A carriage slides on two shafts inside a rectangular frame that hangs from its rear plate. Two of these parts, one on each side, tie the front plate to the rear plate.

1. The plates' inner faces are 418 mm apart and must be parallel, or the shafts bind.
2. Both plates are 88.9 mm wide and end 146 mm from the frame's centre line. On each side each has two holes for M6 screws, 60 mm apart across its width and 139.65 mm from the centre line. The screws stand about 12 mm out of the plates.
3. The carriage sweeps out to 125 mm from the centre line.
4. The carriage passes on blows of 0.78 kN across the frame, parallel to the plates' width, up to 334 mm from the rear plate.
5. Make 600 a year.

Flat bar suits this: its wide side lies in the direction of the blow. I saw 88.9 × 12.7 mm aluminium 6061 and mill it to 418 mm, because length and squareness set how parallel the plates stand.

The front plate passes on 0.78 kN × 334 / 418 = 0.62 kN, half to each bar. As a cantilever from the rear plate a bar sees 0.31 kN × 418 mm = 130 N·m. Its section modulus is 12.7 × 88.9² / 6 = 16.7 cm³, so the stress is 8 MPa. The joint is the harder point: 130 N·m over 60 mm is 2.2 kN in a screw, which a tightened M6 carries.

Each end has two M6 threads 15 mm deep, which take the screws' 12 mm with some to spare. Centred on the screw line, the bar's inner face lies at 133.3 mm and clears the carriage by 8.3 mm.

CAD program (OpenSCAD, mm):

```openscad
// Side bar, drawn about its own middle: x runs across the plates' width, y from plate to plate.
//
// The frame's centre line lies 139.65 mm away along z.

$fn = 96;

INCH = 25.4;
FRAME_W = 3.5 * INCH;
FRAME_L = 418;
FRAME_T = 0.5 * INCH;
FRAME_SCREW_X = 30;

// M6 thread
TAP = 6;
PITCH = 1;
TAP_DRILL = 5;
TAP_DEPTH = 15;

eps = 0.01;

// Blind tapped hole, mouth at the origin, running up along z
module tapped(m, drill, pitch, depth) {
    translate([0, 0, -eps])
        cylinder(d = m, h = depth + eps);
    translate([0, 0, -eps])
        cylinder(d = drill, h = depth + 3 * pitch + eps);
}

module side_holes() {
    for (s = [1, -1], x = [-FRAME_SCREW_X, FRAME_SCREW_X])
        translate([x, s * FRAME_L / 2, 0])
            rotate([s * 90, 0, 0])
                tapped(TAP, TAP_DRILL, PITCH, TAP_DEPTH);
}

difference() {
    cube([FRAME_W, FRAME_L, FRAME_T], center = true);
    side_holes();
}
```
